Roof of a hexacopter's equipment bay, 54 mm above a like floor. It carries a 20 L tank and a 9 kg battery. Datum: the aircraft's middle, nose at -y.

- Corner arm clamps at (±123.5, ±247), 48 degrees from x: M5, 28 x 47 apart
- Side arms: M6 at x ±98 and ±145, y 0, over a spar from y -16 to 10, which has its own M4 at x ±28 and ±72, y 0
- Leg beams, y ±208: M5 at x ±127, M4 at ±79
- Walls: M4 at x ±143, y ±30, ±107, ±184
- Tank sump: 80 square at (0, -150), in a 5 mm seal
- End walls: tabs 24 x 1 at (±60, ±276)
- Battery plug: 56 x 22 at (0, 186), floating 1.5; M3 at (±36, 186)
- Camera bracket: M4 at (±24, -362)
- Nose, under the floor: screws at (±38, -305) and (±38, -362), driven from above; the front radar's lead rises at (0, -314)
- Tank frames and battery tray screw on from above: M4 at x 0 and ±75, y -259 and 85, and at (±110, 111) and (±110, 221)
- So do two GNSS masts: M4 at (±44, 260) and (±64, 260)
- Sealed leads: 8 mm holes at (±24, 260) and (110, 80)
- Electronics below must be reachable with the plate in place, and kept from spray: any hatch takes a sealed cover, on M3
- Load: 150 N thrust, 825 out, on each side arm
- 120 a year

The plate works as one skin of a box. It is weakest at x ±44, where the hatch covers' screws lie. There 150 x 0.781 = 117 N m over 54 mm puts 2.2 kN in it. I keep an unbroken strip from y -28 to 21 over the spar. Less two 4.2 holes it has 40.6 x 1.5 mm at its weakest, and sees 36 MPa. So 1.5 mm of 6061 is enough.

Round that strip the plate can open up. Rectangular hatches lie in front of it and behind it, and two more flank the sump. They reach the electronics while arms and legs stay bolted on.

The outline is 316 mm wide, just outside the walls. Its corners are cut off square to the corner arms, which leaves 222 mm at the ends. A tongue, 100 mm wide at its tip, runs forward to the camera bracket.

The sump's opening is 90 mm square, for its seal, and the battery plug's is 59 x 25, for its float. Everything is flat, so one laser cut makes it. The alloy is soft enough for pressed-in nuts, which hold the parts that screw on from above.

The part in CadQuery (millimetres):

```python
"""Upper plate."""

import math

import cadquery as cq

CLEAR = {2: 2.4, 2.5: 2.9, 3: 3.4, 4: 4.5, 5: 5.5, 6: 6.6, 8: 9}
CLINCH_HOLE = {3: 4.2, 4: 5.4}
THIN_LEAD, THICK_LEAD, LOOM_D = 3, 5, 8
SEAL_HOLE = {THIN_LEAD: 8, THICK_LEAD: 12, LOOM_D: 16}  # for a seal that grips one lead
SIGNS = (1, -1)
CORNERS = [(a, b) for a in SIGNS for b in SIGNS]
MOTOR_BOLT_Y = 23.5
ROOT_AT = (123.5, 247)
ARM_SWEEP = 48
ROOT_RIB = 14
ROOT_BOLTS = [(a * ROOT_RIB, b * MOTOR_BOLT_Y) for a, b in CORNERS]
SIDE_ROOT_SCREWS = (98, 145)
PLATE_T = 1.5
PLATE_X, PLATE_Y, PLATE_CORNER, TONGUE_X, TONGUE_Y = 158, 284, (241.5, 111), 50, -378
WALL_T = 1
END_WALL_Y = 276
TAB_L = 24
END_TABS = (-60, 60)
SIDE_WALL_X = 153.5
WALL_SCREW_IN = 10.5
WALL_SCREW_Y = (30, 107, 184)
SPAR_SCREWS = (-72, -28, 28, 72)
COVER_SCREW_OUT = 8.5
HATCH_R = 4
HATCH_X, HATCH_WING, HATCH_BAR, HUB_HATCH_X = 124, (61, -186), 10, 88  # the deck cover has a wing on each side of the sump
DECK_HATCH, PLUG_HATCH, HUB_HATCH = (-89, -28), (21, 56), (104, 156)  # front, rear
COVER_SCREW_X = 44
LEG_TOP_X = 100
LEG_Y = 208
LEG_BOLTS = (-21, 27)
LEG_POSTS = [LEG_TOP_X + x for x in LEG_BOLTS]
NOSE_SCREWS, DRIVER_WAY = [(a * 38, y) for a in SIGNS for y in (-305, -362)], 7
TANK_FRONT = -240
TANK_REAR = 66
TANK_PLAY = 4
SUMP_SEAL = 5
BULKHEAD_Y = (TANK_FRONT - TANK_PLAY, TANK_REAR + TANK_PLAY)
COVERS = ("Deck cover", "Plug cover", "Hub cover")
SUMP_W = 80
SUMP_L = 80
SUMP_Y = -150
BULKHEAD_FOOT = 22
BULKHEAD_SCREWS = (-75, 0, 75)
BATTERY_Y = 166
TRAY_SCREWS = [(a * 110, BATTERY_Y + b * 55) for a, b in CORNERS]
PLUG_W, PLUG_L_Y, PLUG_AT, PLUG_FLOAT = 56, 22, (0, BATTERY_Y + 20), 1.5
GNSS_AT = (76, 260)
GNSS_EARS = (-12, -32)
GNSS_SCREWS = [(a * (GNSS_AT[0] + x), GNSS_AT[1]) for a in SIGNS for x in GNSS_EARS]
LEVEL_LEAD_AT = (110, 80)
GNSS_LEAD_X = 24
UPPER_LEADS = [(a * GNSS_LEAD_X, GNSS_AT[1]) for a in SIGNS] + [LEVEL_LEAD_AT]
GIMBAL_FOOT = [(a * 24, -362) for a in SIGNS]


def both_sides(*half):
    """An outline from its right half."""
    return [*half, *((-x, y) for x, y in reversed(half))]


def root_bolts():
    c, s = math.cos(math.radians(ARM_SWEEP)), math.sin(math.radians(ARM_SWEEP))
    places = [(ROOT_AT[0] + x * c - y * s, ROOT_AT[1] + x * s + y * c) for x, y in ROOT_BOLTS]
    return [(a * x, b * y) for a, b in CORNERS for x, y in places]


def leg_bolts(post):
    """Over the leg beams' inner posts (0) or outer posts (1)."""
    return [(a * LEG_POSTS[post], b * LEG_Y) for a, b in CORNERS]


def side_bolts():
    return [(a * x, 0) for a in SIGNS for x in SIDE_ROOT_SCREWS]


def wall_screws():
    return [(a * (SIDE_WALL_X - WALL_SCREW_IN), b * y) for a, b in CORNERS for y in WALL_SCREW_Y]


def bulkhead_screws():
    return [(x, y) for x in BULKHEAD_SCREWS for y in (BULKHEAD_Y[0] - BULKHEAD_FOOT + 7, BULKHEAD_Y[1] + BULKHEAD_FOOT - 7)]


def hatch_fields(cover):
    """The rectangles that a cover spans, each between two x and two y."""
    wings = [(sorted((a * HATCH_WING[0], a * HATCH_X)), (HATCH_WING[1], DECK_HATCH[1])) for a in SIGNS]
    return {"Deck cover": [((-HATCH_X, HATCH_X), DECK_HATCH), *wings], "Plug cover": [((-HATCH_X, HATCH_X), PLUG_HATCH)], "Hub cover": [((-HUB_HATCH_X, HUB_HATCH_X), HUB_HATCH)]}[cover]


def cover_screws(cover):
    ((_, x), (front, rear)), out = hatch_fields(cover)[0], COVER_SCREW_OUT
    if cover != "Deck cover":
        return both_sides((COVER_SCREW_X, front - out), (x + out, (front + rear) / 2), (COVER_SCREW_X, rear + out))
    inner, tip = HATCH_WING[0] - out, HATCH_WING[1] + HATCH_R
    middle = (tip + rear - HATCH_R) / 2
    return both_sides((COVER_SCREW_X, rear + out), (x + out, rear - HATCH_R), (x + out, middle), (x + out, tip), (inner, tip), (inner, middle)) + [(0, front - out)]


def centre_plate(openings, t):
    """Outline, what goes through both plates, and openings (x, y, width, length, radius)."""
    y, x = PLATE_CORNER
    outline = both_sides((TONGUE_X, TONGUE_Y), (TONGUE_X + 12, -PLATE_Y), (x, -PLATE_Y), (PLATE_X, -y), (PLATE_X, y), (x, PLATE_Y))
    plate = (
        cq.Workplane("XY")
        .polyline(outline)
        .close()
        .extrude(t)
        .edges("|Z")
        .fillet(6)
        .faces(">Z")
        .workplane(origin=(0, 0, 0))
        .pushPoints([(tab, b * END_WALL_Y) for b in SIGNS for tab in END_TABS])
        .rect(TAB_L + 0.4, WALL_T + 1)
        .cutThruAll()
    )
    for points, d in ((wall_screws(), 4), (root_bolts() + leg_bolts(1), 5), (side_bolts(), 6)):
        plate = plate.pushPoints(points).hole(CLEAR[d])
    for x, y, width, length, r in openings:
        opening = cq.Workplane("XY").box(width, length, 3 * t).edges("|Z").fillet(r)
        plate = plate.cut(opening.translate((x, y, t / 2)))
    return plate


t, wing = PLATE_T, (HATCH_WING[1], DECK_HATCH[0] - HATCH_BAR)
hatches = [hatch_fields(cover)[0] for cover in COVERS] + [(xs, wing) for xs, _ in hatch_fields("Deck cover")[1:]]
openings = [(0, SUMP_Y, SUMP_W + 2 * SUMP_SEAL, SUMP_L + 2 * SUMP_SEAL, 22 + SUMP_SEAL), (*PLUG_AT, PLUG_W + 2 * PLUG_FLOAT, PLUG_L_Y + 2 * PLUG_FLOAT, 2), (0, -316, 86, 44, 8)]
openings += [((x0 + x1) / 2, (y0 + y1) / 2, x1 - x0, y1 - y0, HATCH_R) for (x0, x1), (y0, y1) in hatches]

result = (
    centre_plate(openings, t)
    .pushPoints([(x, 0) for x in SPAR_SCREWS] + leg_bolts(0) + GIMBAL_FOOT)
    .hole(CLEAR[4])
    .pushPoints(bulkhead_screws() + TRAY_SCREWS + GNSS_SCREWS)
    .hole(CLINCH_HOLE[4])
    .pushPoints([at for cover in COVERS for at in cover_screws(cover)])
    .hole(CLINCH_HOLE[3])
    .pushPoints([(a * (PLUG_W / 2 + 8), PLUG_AT[1]) for a in SIGNS])
    .hole(CLEAR[3])
    .pushPoints(UPPER_LEADS)
    .hole(SEAL_HOLE[THIN_LEAD])
    .pushPoints(NOSE_SCREWS[1::2])
    .hole(DRIVER_WAY)
)
```
